An alternator with an estimated 6 kW of losses is cooled by a fan on its own shaft, which draws air through the windings and throws it out sideways at 1500 rpm. Measured from a shoulder on the shaft toward the engine, the fan's seat is 70.04 mm in diameter, a key 20 mm wide stands 4.5 mm proud of it from 7 to 57 mm, and a coupling hub with an end 100 mm in diameter closes the space at 64 mm. The housing round it has a bore of 388 mm with outlet windows from 6 to 92 mm, and the air arrives through a 280 mm eye in a ring that begins 4 mm behind the shoulder; the yearly need is 300.

Air comes in along the shaft and leaves at the rim, so this is a centrifugal fan: twelve straight radial blades on a 5 mm back plate, open toward the eye. With no front plate, the pattern draws in one pull without a core. For 300 a year, sand casting needs only that pattern. The blades taper by 2 degrees a side for it, from 8 mm at the root to about 4 mm.

The diameter of 370 mm leaves 9 mm to the housing. The rim runs at 3.14 x 0.37 x 25 = 29 m/s, and 2,700 x 29² gives only 2.3 MPa in a plain rim. The blades load the plate more, as they stand on one side of it: each weighs about 60 g and pulls with 0.06 x 157² x 0.147 = 217 N, 28 mm from the plate's middle. If the plate's foot at the hub, 346 mm round, took all twelve moments, it would bend at 12 x 217 x 28 / (346 x 5² / 6) = 51 MPa. A356 yields at about 80 MPa even as cast, so it is strong enough.

The 70 mm bore is shrunk on by 0.04 mm. Aluminium outgrows steel by 0.04 mm on this diameter when both warm by 50 K, so a broached keyway takes the drive. The hub is 64 mm long and is held between the shoulder and the coupling. The casting is turned and balanced.

The part in build123d (millimetres):

```python
"""Rotor fan. z = 0 is the back plate's face toward the engine, 64 mm from the shaft's shoulder; z runs toward the shoulder."""

from build123d import *

LEAD_IN = (0.6, 2)
DRAFT = 2
HUB_NECK_D = 100
HUB_END_Z = 50
HUB_BORE = 70
KEY = (20, 12, 50)
KEYWAY_DEPTH = 4.9
BLOWER_D, BLOWER_ZS, BLOWER_BLADES, BLOWER_WALL, BLADE_L = 370, (HUB_END_Z, 114), 12, 5, 66
CUT = Mode.SUBTRACT


def outline(*corners):
    """A polygon of corners (u, v), or (u, v, radius) where they are rounded."""
    with BuildSketch() as sketch:
        Polygon(*(corner[:2] for corner in corners), align=None)
        for u, v, *radius in corners:
            if radius and radius[0]:
                fillet(sketch.vertices().sort_by_distance((u, v, 0))[0], radius[0])
    return sketch.sketch


def block(xs, ys, zs, mode=Mode.ADD):
    with Locations((sum(xs) / 2, sum(ys) / 2, sum(zs) / 2)):
        Box(abs(xs[1] - xs[0]), abs(ys[1] - ys[0]), abs(zs[1] - zs[0]), mode=mode)


def turned(*corners, mode=Mode.ADD):
    """Revolves corners (radius, z) about z."""
    revolve(Plane.XZ * outline(*corners), Axis.Z, mode=mode)


def mouth(bore, face, way):
    """Corners (radius, z) of the lead-in of a bore that runs that way from a face."""
    return [(bore / 2 + LEAD_IN[0], face), (bore / 2, face + way * LEAD_IN[1])]


def keyway(length):
    block((0, HUB_BORE / 2 + KEYWAY_DEPTH), (-KEY[0] / 2, KEY[0] / 2), (0, length), CUT)


BLOWER_H = BLOWER_ZS[1] - BLOWER_ZS[0]
BLOWER_BORE = [*mouth(HUB_BORE, BLOWER_H, -1), (HUB_BORE / 2, 0)]


def fan_casting(bore, stock=0):
    """Back plate, hub and radial blades round the corners of a bore; stock stands on the rim, the back and the hub's end."""
    rim = BLOWER_D / 2
    with BuildPart() as fan:
        turned((rim + 1.2 * stock, -stock), (rim + stock, BLOWER_WALL), (HUB_NECK_D / 2, BLOWER_WALL, 5), (HUB_NECK_D / 2 - 3, BLOWER_H + stock), *bore)
        with BuildSketch(Plane.XY.offset(BLOWER_WALL)):
            with PolarLocations(rim - 5 - BLADE_L / 2, BLOWER_BLADES):
                SlotOverall(BLADE_L, BLOWER_WALL + 3)
        extrude(amount=BLOWER_H - BLOWER_WALL, taper=DRAFT)
        fillet(fan.edges().filter_by_position(Axis.Z, BLOWER_WALL - 0.01, BLOWER_WALL + 0.01).filter_by(lambda edge: edge.length < BLADE_L), 3)
    return fan.part


with BuildPart() as fan:
    add(fan_casting(BLOWER_BORE))
    keyway(BLOWER_H)

result = fan.part
```
